- Fixed bearing for the turning hose connector of a pool cleaner; it also keeps the connector from pulling out.
- Datum: end face of the manifold, x outward.
- Manifold: 46.8 mm bore, outside 51 mm at its end, with a shoulder at x = -9.7.
- On that shoulder lie two washers and the connector's collar, 6.6 mm in all. They need about 0.6 mm of end play, however hard the nut is tightened.
- Connector: a taper, 39.3 mm at the manifold end and 38.6 mm at x = 22, where the hose cuff begins. Its tip is at x = 65.6.
- Nut: 48.3 mm opening, lip face at x = 4.15. It presses a 48 x 1.5 mm O-ring with 150 N.
- Hose pull of 50 N, from any side.
- Gritty, chlorinated water; sun.
- Yearly need: 30,000.

End play that doesn't depend on the nut means the neck must seat on the manifold itself. A flange 51 mm across and 3 mm thick does this and takes the nut's force. A pilot reaches 2.5 mm into the manifold: 9.7 - 6.6 - 2.5 leaves the 0.6 mm of play. At 46.6 mm across, it also centres the neck.

The bore is 39.8 mm, narrowing slightly outward with the connector, and runs 24.5 mm. That length steadies the connector when the hose pulls sideways. The gap is 0.2 to 0.4 mm all round, enough to turn freely in water.

Outside, the 48 mm barrel carries the O-ring and passes the nut, then tapers to 43 mm at the cuff. The 150 N on the O-ring exceeds a straight pull of 50 N. A sideways pull at the connector's tip tilts the neck with 50 N x 65.6 mm = 3.3 N·m. About the edge of the manifold's bore, the O-ring holds it down with 150 N x 23.4 mm = 3.5 N·m, so the flange stays seated, but only just. A sideways pull from further out would lift one side of it against the O-ring; the nut's lip would still hold the neck in.

It is moulded in a UV-stabilised ABS, since plain ABS turns brittle in the sun. The parting line and gate are on the flange, where the nut hides them.

The model, in build123d:

```python
"""Swivel neck. The connector's bearing. Its pilot enters the manifold and its flange seats there, so the nut can't pinch the connector."""

from build123d import *

THREAD_L = 15
OUTLET_BORE_R = 23.4
NUT_L = 22
NECK_L, NECK_R, NECK_END_R = 22, 24, 21.5
NECK_BORE_R, NECK_FLANGE_R, NECK_FLANGE_T, NECK_PILOT = 19.9, 25.5, 3, 2.5

pilot = OUTLET_BORE_R - 0.1
with BuildPart() as neck:
    with BuildSketch() as outline:
        Polygon((-NECK_PILOT, NECK_BORE_R + 0.5), (-NECK_PILOT, pilot - 0.4), (0.5 - NECK_PILOT, pilot - 0.05), (0, pilot), (0, NECK_FLANGE_R),
                (NECK_FLANGE_T, NECK_FLANGE_R - 0.1), (NECK_FLANGE_T, NECK_R), (NUT_L - THREAD_L + 2, NECK_R - 0.2),
                (NECK_L, NECK_END_R), (NECK_L, NECK_BORE_R - 0.25), (0.5 - NECK_PILOT, NECK_BORE_R), align=None)
        fillet(outline.vertices().group_by(Axis.X)[-1].sort_by(Axis.Y)[-1], 0.8)
    revolve(axis=Axis.X)

result = neck.part
```
